- The eye at the end of a balancer's pull rod, which links it to a pin on a robot's rocking arm.
- Datum: the pin's centre.
- Bearing: a sealed needle roller bearing, 62 outside, 41 wide, centred on the rod's axis. Its outer ring must not creep under a rocking load.
- Rod end: a flat shoulder, 60 across, lies 90 mm from the datum. An M30 x 2 stud stands 35 mm out of it toward the pin.
- The stud has a radial M6 thread, 12 deep, 64 mm from the datum, for a lock screw.
- Room along the pin: a 60 mm gap between two bosses, 28 to one side of the rod's axis and 32 to the other.
- Load: up to 52 kN pull along the rod.
- It is fitted last, after the balancer is closed.
- Make 1,500 a year.

I mill the eye from a sawn block of C45, since a flat outline with one bore and one thread needs no forging die at 1,500 a year. It is 38 thick, which leaves 9 and 13 mm to the bosses and lets the bearing stand 1.5 proud on each side.

The bore is 0.04 under the bearing's 62, so the ring is pressed in and can't creep. Round it stand 15 mm of steel: 52,000 / (2 × 15 × 38) = 46 MPa on average. The shank narrows to 60, as wide as the rod's shoulder.

The M30 x 2 thread is 39 deep, 4 more than the stud, so the faces close first. It leaves only 4 mm of wall on the flat sides, but the whole section still carries just 33 MPa. Between the tap hole's floor and the bore 16 mm remain. An M6 screw from the narrow side locks the stud. The tightened eye stops at a chance angle, and its 6.6 mm hole forgives only half a degree against a thread cut beforehand, so I ask the rod end's designer to leave the stud's M6 thread to the fitter. Once the eye is tight, he covers the balancer against chips, drills the stud 5 mm wide and 14 deep through the eye's hole, in a guide bush, and taps it M6, 12 deep. Eye and rod then stay a pair: a new eye needs a new hole in the stud. Blackening is the only finish.

The model, in CadQuery:

```python
"""Rod eye. z runs along the rod toward the pin, whose centre lies at z = 426; y runs along the pin."""

import cadquery as cq

EYE_BEARING_D = 62  # sealed needle roller bearing NA6908UU
NEEDLE_PRESS = 0.04  # P7, for the rocking load of the balancer
ROD_HOME = 426  # from the origin to the pin's centre
EYE_OUTLINE = [(-30, 336), (30, 336), (30, 380), (46, 400), (46, ROD_HOME + 46), (-46, ROD_HOME + 46), (-46, 400), (-30, 380)]
EYE_WIDTH = 38

# Eye
result = (
    cq.Workplane("XZ")
    .polyline(EYE_OUTLINE)
    .close()
    .extrude(EYE_WIDTH / 2, both=True)
    .edges("|Y and >Z")
    .fillet(45)
    .edges("|Y")
    .edges(cq.selectors.BoxSelector((-50, -1, 370), (50, 1, 410)))
    .fillet(30)
)

# Bearing seat, reamed
seat = (
    cq.Workplane("XZ", origin=(0, 0, ROD_HOME))
    .circle((EYE_BEARING_D - NEEDLE_PRESS) / 2)
    .extrude(EYE_WIDTH / 2, both=True)
)
result = (
    result.cut(seat)
    .faces("<Y")
    .edges(cq.selectors.NearestToPointSelector((0, -EYE_WIDTH / 2, ROD_HOME)))
    .chamfer(0.4)
)

# Eye lock screw, M6: the stud is drilled and tapped for it through the tightened eye
lock = cq.Workplane("YZ", origin=(30, 0, 362)).circle(6.6 / 2).extrude(-18)

# Rod thread, M30 x 2, and the drill that goes before the tap
thread = cq.Workplane("XY", origin=(0, 0, 336)).circle(30 / 2).extrude(39)
core = cq.Workplane("XY", origin=(0, 0, 336)).circle(28 / 2).extrude(39 + 2 * 2)

result = result.cut(thread.union(core)).cut(lock)
```
